This is the load surface of an 80 kg indoor carrier. A 600 x 400 mm tote slides onto it by hand, so nothing may stand proud where the tote goes. Keep it light, as two people lift the robot.

Datum is the robot's middle, front negative in y. The deck rests on two frame flanges whose flats begin at x = ±149, with M6 nuts at (±166, ±143). Body covers, 430 x 664 mm outside with 45 mm corners, hang from it by M4 nuts at (±191, ±193) and (±100, ±308). All screws go in from above.

At the front a mast stands on the deck. Its foot is 152 x 44 mm, centred at y = −303, and is bolted through the deck with four M6 screws at x = ±66, 11 mm ahead of and behind its middle. A cable comes up at the centre through a grommet with a collar 31 mm wide under the foot. We need 200 a year.

Flush screws and low mass settle the sheet. An M6 countersunk head is 3.7 mm deep, so 3 mm steel can't take it, and would weigh 6.5 kg. In 5 mm 5052 aluminium the heads sink fully and the deck weighs 3.7 kg.

Strength is ample. The tote spreads 785 N over 600 mm of length, across a span of 298 mm: 785 x 298 / 8 = 29,200 N mm, on a section modulus of 600 x 5² / 6 = 2,500 mm³, gives 12 MPa. The sag is about 0.6 mm.

The blank is laser-cut to 422 x 656 mm with 41 mm corners, which leaves an even 4 mm step inside the covers' outline. Four M6 and eight M4 holes are countersunk at 90° in a jig.

The mast's four screws only pass through, in plain 6.6 mm holes, as their heads sit on the foot. The cable hole is 33 mm, so the grommet's 31 mm collar drops into it and the foot lies flat.

The part in build123d (millimetres):

```python
"""Deck."""

from build123d import *

half_w, half_l, corner_r = 215, 332, 45
deck_t = 5
deck_inset = 4
sides = (1, -1)
clear = {3: 3.4, 4: 4.5, 5: 5.5, 6: 6.6}
sunk_head = 2.24  # ISO 10642, in diameters
rim_screws = [(s * x, y) for x, y in ((191, 193), (100, 308)) for s in sides]
deck_screws = [(s * 166, e * 143) for s in sides for e in sides]
foot_y = -303
foot_screws = [(s * 66, foot_y + e * 11) for s in sides for e in sides]


def holes(spots, d):
    """Circles to be cut from the sketch or the piece in hand."""
    with BuildSketch() as circles:
        with Locations(*spots):
            Circle(d / 2)
    return circles.sketch


countersunk = True

with BuildPart() as deck:
    with BuildSketch():
        RectangleRounded(2 * (half_w - deck_inset), 2 * (half_l - deck_inset), corner_r - deck_inset)
        add(holes(foot_screws, clear[6]), mode=Mode.SUBTRACT)
        add(holes([(0, foot_y)], 33), mode=Mode.SUBTRACT)
    extrude(amount=-deck_t)
    if countersunk:
        with Locations(*deck_screws):
            CounterSinkHole(clear[6] / 2, sunk_head * 6 / 2, counter_sink_angle=90)
        with Locations(*[(x, e * y) for x, y in rim_screws for e in sides]):
            CounterSinkHole(clear[4] / 2, sunk_head * 4 / 2, counter_sink_angle=90)

result = deck.part
```
